We need the member that joins a front post to the deck rail at each side of a welded cabinet frame, where the front slopes back under the operator's console.

Take the post's axis as y = 0 and the floor as z = 0. The post is 38.1 mm square steel tube with a 2 mm wall, and its axis ends at z = 762.5. The deck rail is the same tube, horizontal, and its axis starts at y = 89.7, z = 858.7. Both can be cut to any end angle. A sloping cover passes over the member, its inside face parallel to the line between those two points and 20.1 mm from it.

The load is about 40 N down at the rail end, from the stage and a full carrier. The frame is powder coated after welding. Quantity: 60 a year, two per cabinet.

The two points are 96.2 mm apart in height and 89.7 mm in depth, so the member is 131.5 mm long on its axis and leans at 47 degrees.

Strength does not set the section. 40 N on a 90 mm lever is 3.6 N m, and a 38.1 mm tube with a 2 mm wall has a section modulus of about 3,300 mm³, so the stress is near 1 MPa. I use the posts' own tube in S235, because equal sections meet edge to edge. It also leaves 1 mm under the cover. A weld bead can stand as high as that, so both welds are ground flush on the outside before coating.

Each mitre halves the angle at its joint: 21.5 degrees at the post, 23.5 degrees at the rail. Cut this way, both tubes show the same outline at the weld. The short side faces down and inward.

Two saw cuts make the piece. Nothing is screwed to it, so it has no holes. Its bore opens into the post and rail, so welding gas can escape.

The part in build123d (millimetres):

```python
"""Knee. The solid lies along z, from the end of the post's axis at its origin, with +y down and inward.
The places below are measured from the middle of the cabinet and the floor."""

from math import cos, radians, sin, tan
from build123d import *

X, Y, Z = Vector(1, 0, 0), Vector(0, 1, 0), Vector(0, 0, 1)
HERE = Location()
CUT = Mode.SUBTRACT
BOTH = (-1, 1)


def seat(point, out, across=None):
    """A place whose z points out of a face."""
    return Plane(point, x_dir=across if across is not None else (Y if abs(Vector(out).X) > 0.9 else X), z_dir=out).location


def seats(points, out, on=HERE):
    return [on * seat(p, out) for p in points]


SHEET = 1.21
ALU = 2.28
LIGHT = 1.52
SLAB = 9.53
TUBE, SMALL_TUBE, TUBE_WALL, TUBE_R = 38.1, 25.4, 2, 3
WIDE = {4: 5.3, 5: 6.5}  # clearance where a sheet meets the welded frame or a stack of fittings
WIDTH = 700
DEPTH = 630
BOTTOM_Z = 80
SEAM_Z = 745.5
KNEE_Z = 772
DECK_Z = 880
SIDE_X, FRONT_Y = WIDTH / 2, -DEPTH / 2
SLOPE = 47
WALL_Y = 195
WALL_BACK = WALL_Y + ALU
CAP_SEAM_Z = 1348
FRAME_X, FRAME_Y, FRAME_TOP = SIDE_X - SHEET, DEPTH / 2 - SHEET, DECK_Z - ALU
POST_X, POST_Y = FRAME_X - TUBE / 2, FRAME_Y - TUBE / 2
INNER_X, INNER_Y = FRAME_X - TUBE, FRAME_Y - TUBE
SILL_Z, RAIL_Z, HEADER_Z = BOTTOM_Z + TUBE / 2, FRAME_TOP - TUBE / 2, 919
LOW_MITRE, HIGH_MITRE = (90 - SLOPE) / 2, SLOPE / 2
KNEE_FOOT_Z = KNEE_Z - 2 - TUBE / 2 * tan(radians(LOW_MITRE))
KNEE_LENGTH = (RAIL_Z - KNEE_FOOT_Z) / sin(radians(SLOPE))
KNEE_HEAD_Y = -POST_Y + KNEE_LENGTH * cos(radians(SLOPE))
CONSOLE_RAIL_Y, VENT_X = -200.3, -180
FOOT_PLATE_Z = BOTTOM_Z - SLAB
POST_SLEEVE_D = 12.7
UP_SLOPE = Vector(0, cos(radians(SLOPE)), sin(radians(SLOPE)))
CORNERS = [(-1, -1), (1, -1), (-1, 1), (1, 1)]
FRONT_POST_AT = {s: Pos(s * POST_X, -POST_Y, BOTTOM_Z) for s in BOTH}
REAR_POST_AT = {s: Pos(s * POST_X, POST_Y, BOTTOM_Z) for s in BOTH}
KNEES = seats([(s * POST_X, -POST_Y, KNEE_FOOT_Z) for s in BOTH], UP_SLOPE)
SIDE_SILL_AT = {s: seat((s * POST_X, -INNER_Y, SILL_Z), Y) for s in BOTH}
DECK_RAIL_AT = {s: seat((s * POST_X, KNEE_HEAD_Y, RAIL_Z), Y) for s in BOTH}
FRONT_SILL_AT, REAR_SILL_AT, SEAM_RAIL_AT, CONSOLE_RAIL_AT, WALL_RAIL_AT, HEADER_AT, TOP_RAIL_AT = RAILS_ACROSS = seats(
    [(-INNER_X, y, z) for y, z in [(-POST_Y, SILL_Z), (POST_Y, SILL_Z), (-POST_Y, SEAM_Z), (CONSOLE_RAIL_Y, FRAME_TOP - SMALL_TUBE / 2),
                                   (WALL_Y - TUBE / 2, RAIL_Z), (POST_Y, HEADER_Z), (POST_Y, CAP_SEAM_Z)]], X)
FOOT_X = 333
FOOT_Y = 265
FOOT_THREAD = 12
FOOT_NUTS = seats([(i * FOOT_X, k * FOOT_Y, FOOT_PLATE_Z) for i, k in CORNERS], -Z)
SEAM_ROW, POST_ROW, SEAM_OFFSET = (-321, -111, 111, 321), (160, 410, 660), 10
FRONT_TOP_SCREWS = seats([(x, FRONT_Y, SEAM_Z - SEAM_OFFSET) for x in SEAM_ROW], -Y)
FRONT_SCREWS = FRONT_TOP_SCREWS + seats([(s * POST_X, FRONT_Y, z) for s in BOTH for z in POST_ROW] + [(x, FRONT_Y, SILL_Z) for x in (-200, 0, 200)], -Y)
LIP_SCREWS = seats([(x, FRONT_Y, SEAM_Z + SEAM_OFFSET) for x in SEAM_ROW], -Y)
CONSOLE_SCREWS = seats([(x, -202.5, FRAME_TOP + SHEET) for x in (-318, -158, 158, 318)], Z)
DECK_SCREWS = seats([(s * x, y, DECK_Z) for s in BOTH for x, y in ((327, -154), (327, -84), (262, WALL_Y - TUBE / 2))], Z)
SIDE_PATTERN = [(k * POST_Y, z) for k in BOTH for z in POST_ROW] + [(y, SILL_Z) for y in (-180, 0, 180)] + [(y, RAIL_Z) for y in (-170, 40, 250)]
SIDE_SCREWS = [seat((s * (FRAME_X + LIGHT), y, z), X * s) for s in BOTH for y, z in SIDE_PATTERN]
WING_SCREWS = [seat((s * SIDE_X, POST_Y, z), X * s) for s in BOTH for z in (910, 1110, 1350)]
WING_BOLTS = seats([(s * POST_X, y, FRAME_TOP - TUBE_WALL) for s in BOTH for y in (-10, 85)], -Z)
WING_NUTS = [p * Pos(Z=-TUBE_WALL - ALU - SHEET) * Rot(X=180) for p in WING_BOLTS]
WALL_SPACERS = seats([(x, WALL_BACK, RAIL_Z) for x in (-240, 0, 240)], Y)
CAP_SCREWS = seats([(x, DEPTH / 2, CAP_SEAM_Z + SEAM_OFFSET) for x in SEAM_ROW], Y)
REAR_SCREWS = seats([(x, FRAME_Y + LIGHT, z) for z in (HEADER_Z, CAP_SEAM_Z - SEAM_OFFSET) for x in SEAM_ROW] + [(s * POST_X, FRAME_Y + LIGHT, 1130) for s in BOTH], Y)
UTILITY_SCREWS = seats([(x, DEPTH / 2, SILL_Z) for x in (-200, 0, 200)] + [(s * POST_X, DEPTH / 2, 205) for s in BOTH], Y)
PAN_SCREWS = seats([(i * x, k * y, BOTTOM_Z - LIGHT) for x, y in ((150, POST_Y), (POST_X, 90)) for i, k in CORNERS], -Z)
ARM_Z = 1240
LUG_R = 22
CLEVIS_BACK = 32
ARM_BRACKET_AT = Pos(FRAME_X + CLEVIS_BACK, POST_Y, ARM_Z)
ARM_BOLTS = seats([(-LUG_R, 0, s * 76) for s in BOTH], X, ARM_BRACKET_AT)
ARM_NUTS = [p * Pos(Z=LUG_R - CLEVIS_BACK - TUBE - 1.6) * Rot(X=180) for p in ARM_BOLTS]
DOOR_Z = 565
JAMB_Z1 = HEADER_Z - TUBE / 2
LEAF_T = 5
HINGES = [Pos(-INNER_X + 1, FRAME_Y + LEAF_T, DOOR_Z + s * 230) for s in BOTH]
HINGE_POST_SCREWS = [q for p in HINGES for q in seats([(-16, 0, s * 15) for s in BOTH], Y, p)]
DOOR_SWITCH_AT = seat((240, 283.5, JAMB_Z1), -Z)
DOOR_SWITCH_H = 30
DOOR_SWITCH_SCREWS = seats([(s * 11, 0, DOOR_SWITCH_H) for s in BOTH], Z, DOOR_SWITCH_AT)
PANEL_Y = -15
PANEL_X = INNER_X - ALU
GAS = seat((-PANEL_X, PANEL_Y, 0), X, Y)
ELECTRIC = seat((PANEL_X, PANEL_Y, 0), -X, -Y)
PANEL_SCREWS = [on * Pos(s * 135, z, shelf) for on in (GAS, ELECTRIC) for s in BOTH for z, shelf in ((SILL_Z, 0), (RAIL_Z, LIGHT))]


def rod(d, z0, z1, mode=Mode.ADD, at=HERE):
    with Locations(at * Pos(Z=(z0 + z1) / 2)):
        Cylinder(d / 2, abs(z1 - z0), mode=mode)


def outline(corners):
    """A sketch through corners (u, v) or (u, v, radius)."""
    with BuildSketch(mode=Mode.PRIVATE) as sketch:
        Polygon(*[c[:2] for c in corners], align=None)
        for c in corners:
            if len(c) > 2 and c[2]:
                fillet(sketch.vertices().sort_by_distance((c[0], c[1], 0))[0], c[2])
    return sketch.sketch


def oblong(x0, x1, y0, y1, r=0):
    return outline([(x0, y0, r), (x1, y0, r), (x1, y1, r), (x0, y1, r)])


def centred(w, h, r=0):
    return oblong(-w / 2, w / 2, -h / 2, h / 2, r)


def prism(sketch, z0, z1, mode=Mode.ADD, at=HERE):
    extrude(at * Pos(Z=min(z0, z1)) * sketch, abs(z1 - z0), dir=Plane(at).z_dir, mode=mode)


def turned(profile, mode=Mode.ADD, at=HERE):
    """Revolves (radius, z) corners about z."""
    revolve(at * Plane.XZ.location * outline(profile), Axis(at.position, Plane(at).z_dir), mode=mode)


def tube(length, size=TUBE, mitres=(0, 0)):
    """Square tube along z; a mitre shortens its +y side."""
    start, end = (size * tan(radians(m)) for m in mitres)
    prism(centred(size, size, TUBE_R), -size, length + size)
    prism(centred(size - 2 * TUBE_WALL, size - 2 * TUBE_WALL, TUBE_R - TUBE_WALL), -size, length + size, CUT)
    prism(outline([(-size, -start), (size, start), (size, length - end), (-size, length + end)]), -size, size, Mode.INTERSECT, Plane.YZ.location)


RIVET_NUT_WALL = 1
RIVET_NUT_HEAD = 1.3
FRAME_SCREWS = {
    4: CONSOLE_SCREWS + DECK_SCREWS + PAN_SCREWS + WALL_SPACERS + [p * Pos(Z=-DOOR_SWITCH_H) for p in DOOR_SWITCH_SCREWS],
    5: FRONT_SCREWS + LIP_SCREWS + SIDE_SCREWS + WING_SCREWS + CAP_SCREWS + REAR_SCREWS + UTILITY_SCREWS + PANEL_SCREWS + HINGE_POST_SCREWS}
KEY_HOLES = [p * Pos(Z=TUBE - TUBE_WALL) for p in WING_BOLTS]  # let the wings' screws and their key into the rail
WELD_VENTS = seats([(VENT_X, p.position.Y, p.position.Z - TUBE / 2) for p in RAILS_ACROSS], -Z)
TUBE_HOLES = [(ARM_BOLTS + ARM_NUTS, POST_SLEEVE_D + 0.1, 1.5), (FOOT_NUTS, FOOT_THREAD + 2, 0), (KEY_HOLES, 12, 0), (WELD_VENTS, 3, 0)]
FRAME_HOLES = [*[(screws, d + 2 * RIVET_NUT_WALL, RIVET_NUT_HEAD) for d, screws in FRAME_SCREWS.items()], (WING_NUTS, WIDE[5], 0)]
MEMBERS = {  # place, length, size, mitres
    **{f"{side} {name}": member for side, s in (("Left", -1), ("Right", 1)) for name, member in (
        ("front post", (FRONT_POST_AT[s], KNEE_FOOT_Z - BOTTOM_Z, TUBE, (0, LOW_MITRE))),
        ("rear post", (REAR_POST_AT[s], CAP_SEAM_Z + TUBE / 2 - BOTTOM_Z, TUBE, (0, 0))),
        ("sill", (SIDE_SILL_AT[s], 2 * INNER_Y, TUBE, (0, 0))),
        ("deck rail", (DECK_RAIL_AT[s], INNER_Y - KNEE_HEAD_Y, TUBE, (HIGH_MITRE, 0))))},
    **{name: (home, 2 * INNER_X, TUBE, (0, 0)) for name, home in (
        ("Front sill", FRONT_SILL_AT), ("Rear sill", REAR_SILL_AT), ("Seam rail", SEAM_RAIL_AT),
        ("Wall rail", WALL_RAIL_AT), ("Header rail", HEADER_AT), ("Top rail", TOP_RAIL_AT))},
    "Console rail": (CONSOLE_RAIL_AT, 2 * INNER_X, SMALL_TUBE, (0, 0)),
    "Knee": (KNEES[0], KNEE_LENGTH, TUBE, (LOW_MITRE, HIGH_MITRE)),
}


def on_wall(name, places):
    """Where the axes of these fasteners meet a member's wall, seen from the member."""
    home, length, size, _ = MEMBERS[name]
    for place in (home.inverse() * p for p in places):
        at, out = place.position, place.z_axis.direction
        above = at.dot(out) - size / 2
        if abs(out.Z) < 0.01 and 0 < at.Z < length and abs(at.dot(out.cross(Z))) < size / 2 and -0.01 < above < 12:
            yield place * Pos(Z=-above)


name = "Knee"

with BuildPart() as part:
    tube(*MEMBERS[name][1:])
    for places, d, chamfered in TUBE_HOLES + FRAME_HOLES:
        for p in on_wall(name, places):
            rod(d, -TUBE_WALL, 0, CUT, p)
            if chamfered:
                turned([(0, 0), (d / 2 + chamfered, 0), (d / 2, -chamfered), (0, -chamfered)], CUT, p)

result = part.part
```
